We need a part that fixes the ankle servo of a small robot to its flat sole. The servo's axis runs fore and aft, 15 mm above the floor, and its case, 20 mm wide, lies on its side with the tail 30 mm outward. Pads at its front and back, 47 mm over both faces, have holes for 2 mm screws 16.5 mm out from the axis at its height, and 23 mm out, 6.5 mm above and below. The sole's top is 13.5 mm below the axis; its four countersunk holes for M2 screws are 17 and 25.2 mm out, 15 mm ahead and behind. The leg's fork, 21 mm wide, rises from the axis in the plane of the pads and leans up to 20° outward. All 15 N of the robot may bear on the sole's inner edge, 26 mm inward. That makes 6,000 brackets a year.

The servo must be held at both ends, just above a plate, so the bracket is a U with its web flat on the sole. It is 1 mm 5052 aluminium, pierced and blanked in a die and bent on the brake, 47.2 mm inside.

It lies wholly outward of the axis, from 13.2 to 29 mm, because the leg's fork turns at the axis itself. With the leg leaning 20° outward, a square upper corner would cut 1.7 mm into that fork, so the corner is slanted.

Only 2.5 mm is free between web and case. Plain M2 nuts, 1.6 mm high, would fit, but all four would have to be held in that gap whenever the sole is changed. The M2 threads are therefore cut in collars drawn 0.8 mm up from the sheet, which gives 1.8 mm of thread, or 4.5 turns. With the robot on the sole's inner edge, the plate pries about the web's edge with 15 × 39 = 590 N mm, and each outer screw pulls about 22 N.

CAD program (CadQuery, mm):

```python
"""Foot bracket."""

import cadquery as cq

ANKLE_Z = 15
HORN_FACE = 23.5
PAD_NOSE_HOLE, PAD_PAIR_X, PAD_PAIR_Y = 16.5, 23, 6.5
PAD_PAIR = [(PAD_PAIR_X, -PAD_PAIR_Y), (PAD_PAIR_X, PAD_PAIR_Y)]
PAD_HOLES = [(PAD_NOSE_HOLE, 0), *PAD_PAIR]
CLEARANCE = 2.3
SHEET, BEND_R = 1, 1
BEND_OUT = BEND_R + SHEET
FORK_PLAY = 0.2  # a fork slips over its servo; one that is bent tight rides up the lead-ins and springs open
FORK = 2 * HORN_FACE + FORK_PLAY
FORK_OUT = FORK / 2 + SHEET
TAP, COLLAR_H = 2, 0.8  # M2 threads in sheet lie in drawn collars
END_R = 10.5
NOSE_X, NOSE_Y, NOSE_END = 13.2, 3, 20  # the slanted upper corner that lets the leg's fork lean outward
SOLE_T = 1.5
FOOT_BRACKET_X = (13.2, 29)
FOOT_SCREWS = [(x, y) for x in (17, 25.2) for y in (-15, 15)]


def make_foot_bracket():
    """The origin lies on the servo's axis, midway between its pads: x points outward, y up from the sole, and z along the axis."""
    (x0, x1), outside = FOOT_BRACKET_X, ANKLE_Z - SOLE_T
    inside = outside - SHEET

    # the bracket's outer form, with its bends along x
    bracket = (
        cq.Workplane("XY")
        .polyline([(x0, -outside), (x1, -outside), (x1, END_R), (NOSE_END, END_R), (NOSE_X, NOSE_Y)])
        .close()
        .extrude(FORK_OUT, both=True)
        .edges("|Z and >Y")
        .fillet(3)
        .edges(cq.selectors.NearestToPointSelector((NOSE_X, NOSE_Y, 0)))
        .fillet(2)
        .edges("|X and <Y")
        .fillet(BEND_OUT)
    )

    # the room between the two flanges
    room = (
        cq.Workplane("XY")
        .box(x1 + 1, inside + END_R + 1, FORK, centered=(False, False, True))
        .edges("|X and <Y")
        .fillet(BEND_R)
        .translate((0, -inside, 0))
    )
    bracket = bracket.cut(room)

    # holes for the servo's pads
    pad_holes = cq.Workplane("XY").pushPoints(PAD_HOLES).circle(CLEARANCE / 2).extrude(FORK_OUT, both=True)
    bracket = bracket.cut(pad_holes)

    # tapped holes, each with its collar drawn out of the inside face
    screws = cq.Workplane("XZ").workplane(offset=inside - COLLAR_H).pushPoints(FOOT_SCREWS)
    collars = screws.circle((TAP + SHEET) / 2).extrude(COLLAR_H)
    taps = screws.circle(TAP / 2).extrude(COLLAR_H + SHEET)
    return bracket.union(collars).cut(taps)


result = make_foot_bracket()
```
